A robot's wrist bends between a reducer on one side and a plain pivot on the other; this part is the pivot, and a drive shaft runs through it. All positions are along the bend axis from the wrist centre. The wrist body offers a 24 mm bore, a seat at 29 mm inside a 46 mm recess, and four M3 threads on a 37 mm circle. The forearm holds a 25 × 37 × 7 bearing from 42 to 49 mm and a 25 × 32 × 4 seal from 37.5 mm, in a 32 mm bore that starts at 37 mm. The drive shaft runs at up to 3000 rpm in two 8 × 16 × 5 bearings, at 24 and 43 mm, with a 10 × 16 × 4 seal at 38 mm that keeps the wrist's grease in. The radial load is about 200 N, and the yearly number is 300.

Two sets of bearings share this piece, one outside and one inside, and they must run true to each other. I turn it from C45 steel, which also gives the lip seal a better track than aluminium.

One 16 mm bore holds both shaft bearings and the seal between them, so the bearings line up by themselves. A 13 mm lip stops the inner one, and a groove at 48 mm takes a ring that holds the outer one.

Outside, a 24 mm pilot centres the piece in the wrist body. A 45 mm flange, 4 mm thick, lies in the recess with four screws. The 25 mm journal runs to 50.5 mm for seal and bearing.

The wall between bore and journal is 4.5 mm. Where the journal begins, 200 N × 9 mm gives only about 1.4 MPa, so the bearings set the sizes, not the load.

CAD program (CadQuery, mm):

```python
"""Trunnion."""

import cadquery as cq

CLEAR = {3: 3.4, 4: 4.5, 5: 5.5, 6: 6.6, 8: 9, 10: 11, 12: 13.5}
LEAD = 0.5  # lead-in chamfer
PLAY = 0.03
SMALL_GRIP = 0.01
GAP_Y = 36.5
TRUNNION_PILOT, TRUNNION_FLANGE, TRUNNION_PCD, TRUNNION_D, TRUNNION_SEAT, TRUNNION_END = 24, 46, 37, 25, 29, 50.5
INNER_BEARING = 24
CROSS_BEARING = 43
CLIP_GROOVE = (16.8, 1.1)  # cut as for DIN 472, 16 x 1, but for an inverted ring, JV 16 x 1: its lugs point outward, clear of the bearing's turning inner ring
B_688 = (8, 16, 5)

CROSS_CLIP = CROSS_BEARING + B_688[2]

start = INNER_BEARING - 1.5
flange_top = TRUNNION_SEAT + 4
pilot_r = (TRUNNION_PILOT - PLAY) / 2
flange_r = (TRUNNION_FLANGE - 1) / 2
shoulder_r = (TRUNNION_D + 4) / 2
trunnion_r = TRUNNION_D / 2
lip_r = (B_688[1] - 3) / 2
bore_r = (B_688[1] - SMALL_GRIP) / 2

# sections of (radius, height)
outside = [
    (pilot_r - LEAD, start),
    (pilot_r, start + LEAD),
    (pilot_r, TRUNNION_SEAT),
    (flange_r - LEAD, TRUNNION_SEAT),
    (flange_r, TRUNNION_SEAT + LEAD),
    (flange_r, flange_top - LEAD),
    (flange_r - LEAD, flange_top),
    (shoulder_r, flange_top),
    (shoulder_r, GAP_Y - LEAD),
    (shoulder_r - LEAD, GAP_Y),
    (trunnion_r, GAP_Y),
    (trunnion_r, TRUNNION_END - LEAD),
    (trunnion_r - LEAD, TRUNNION_END),
]
inside = [
    (lip_r + LEAD, start),
    (lip_r, start + LEAD),
    (lip_r, INNER_BEARING - LEAD),
    (lip_r + LEAD, INNER_BEARING),
    (bore_r, INNER_BEARING),
    (bore_r, TRUNNION_END - LEAD),
    (bore_r + LEAD, TRUNNION_END),
]

screws = (
    cq.Workplane("XY", origin=(0, 0, TRUNNION_SEAT))
    .polarArray(TRUNNION_PCD / 2, 45, 360, 4)
    .circle(CLEAR[3] / 2)
    .extrude(4)
)
clip_groove = (
    cq.Workplane("XY", origin=(0, 0, CROSS_CLIP))
    .circle(CLIP_GROOVE[0] / 2)
    .extrude(CLIP_GROOVE[1])
)

trunnion = (
    cq.Workplane("XZ")
    .polyline(outside + inside[::-1])
    .close()
    .revolve(360, (0, 0), (0, 1))
    .cut(screws)
    .cut(clip_groove)
)

result = trunnion
```
